This is the pressure cylinder of a hand-pumped jack. The datum is its rear end, which seals on a copper ring, 35.3 by 40 mm, in the valve base.

The base has an M42 x 1.5 thread and ends 17.5 mm forward. A nut with the same thread seats on the front end, 103 mm from the datum, and reaches back 11 mm over it. Between base and nut the cylinder stands in the oil reservoir.

A 35 mm piston, 29 mm long, starts 1.5 mm behind the datum and travels 75.5 mm until it meets the nut. Its rubber seal lies about 5.5 to 8 mm from its rear face and enters from the front.

Pressure is 66 MPa at rated load and 80 at most. The space ahead of the piston must never trap oil or air, and pumping on at full stroke must do no harm. 100,000 a year.

The threads and piston leave a 3.5 mm wall. At 80 MPa the bore sees about 444 MPa, and about 603 MPa at the rear end, which is turned down to 40 mm. S355 would yield, so the cylinder is 42CrMo4, turned, hardened to 32 HRC and finished in the bore afterwards.

A 2 mm vent, 91 mm from the datum and just behind the nut, lets the front space breathe into the reservoir. From there forward the bore opens to 36.2 mm. The piston therefore can't shut the vent, and the seal passes its edge without being nicked. A taper then eases the seal into the 35 mm bore.

A 1 mm bypass lies 79.5 mm from the datum. The seal uncovers it in the last millimetre of travel, and further oil spills to the reservoir before the piston leans hard on the nut.

Both ends are turned down and chamfered so that the threads start cleanly, and a relief groove ends the front one.

CAD program (CadQuery, mm):

```python
"""Cylinder. The room before the piston breathes through the vent. In the last millimetre of the stroke the seal uncovers the bypass, which spills to the reservoir."""

from math import cos, dist, radians, sin
import cadquery as cq

REAR = (0, 40)
PIVOT = (204.5, 97)
LOW = -7.5
HIGH = 78
CRANK = 60
CRANK_BACK = 9
BORE = 35
CYLINDER_D = 42
PISTON_L = 29
FLOOR = 42
COPPER_T = 1.5
NUT_THREAD = 11


def polar(start, length, angle):
    return start[0] + length * cos(radians(angle)), start[1] + length * sin(radians(angle))


def drive_pin(angle):
    return polar(PIVOT, CRANK, angle - 90 - CRANK_BACK)


RAM_EYE = dist(REAR, drive_pin(LOW)) - FLOOR  # the piston bottoms when the arm is down
STROKE = dist(REAR, drive_pin(HIGH)) - FLOOR - RAM_EYE
CYLINDER_END = FLOOR + PISTON_L + STROKE  # and meets the tank nut when it is up
CYLINDER_L = CYLINDER_END - FLOOR - COPPER_T


def turned(*profile):
    """A round piece about z, from (radius, z) corners."""
    return cq.Workplane("XZ").polyline(profile).close().revolve(360, (0, 0), (0, 1))


def outer_groove(floor, start, end):
    return cq.Workplane("XY", origin=(0, 0, start)).circle(floor + 10).circle(floor).extrude(end - start)


CYLINDER_R, VENT, VENT_D, BYPASS, BYPASS_D = CYLINDER_D / 2, CYLINDER_L - NUT_THREAD - 1, 2, CYLINDER_L - PISTON_L + 5.5, 1
CYLINDER_RELIEF = (CYLINDER_R - 1, VENT - 2, VENT + 2)
CYLINDER_REAR = [(CYLINDER_R - 1, 0), (CYLINDER_R - 1, 4), (CYLINDER_R, 5)]
CYLINDER_FRONT = [(CYLINDER_R - 1, CYLINDER_L), (CYLINDER_R - 1, CYLINDER_L - 2), (CYLINDER_R, CYLINDER_L - 3)]
LEAD_IN = [(BORE / 2 + 0.6, CYLINDER_L), (BORE / 2 + 0.6, VENT - 1.5), (BORE / 2, VENT - 3.5)]  # wide past the vent: the piston can't shut it, nor its edge nick the seal

cylinder = turned((BORE / 2, 0), *CYLINDER_REAR, *CYLINDER_FRONT[::-1], *LEAD_IN)
cylinder = cylinder.cut(outer_groove(*CYLINDER_RELIEF))
for z, d in ((VENT, VENT_D), (BYPASS, BYPASS_D)):
    drill = cq.Workplane("YZ", origin=(CYLINDER_R, 0, z)).circle(d / 2).extrude(-5)
    cylinder = cylinder.cut(drill)

result = cylinder
```
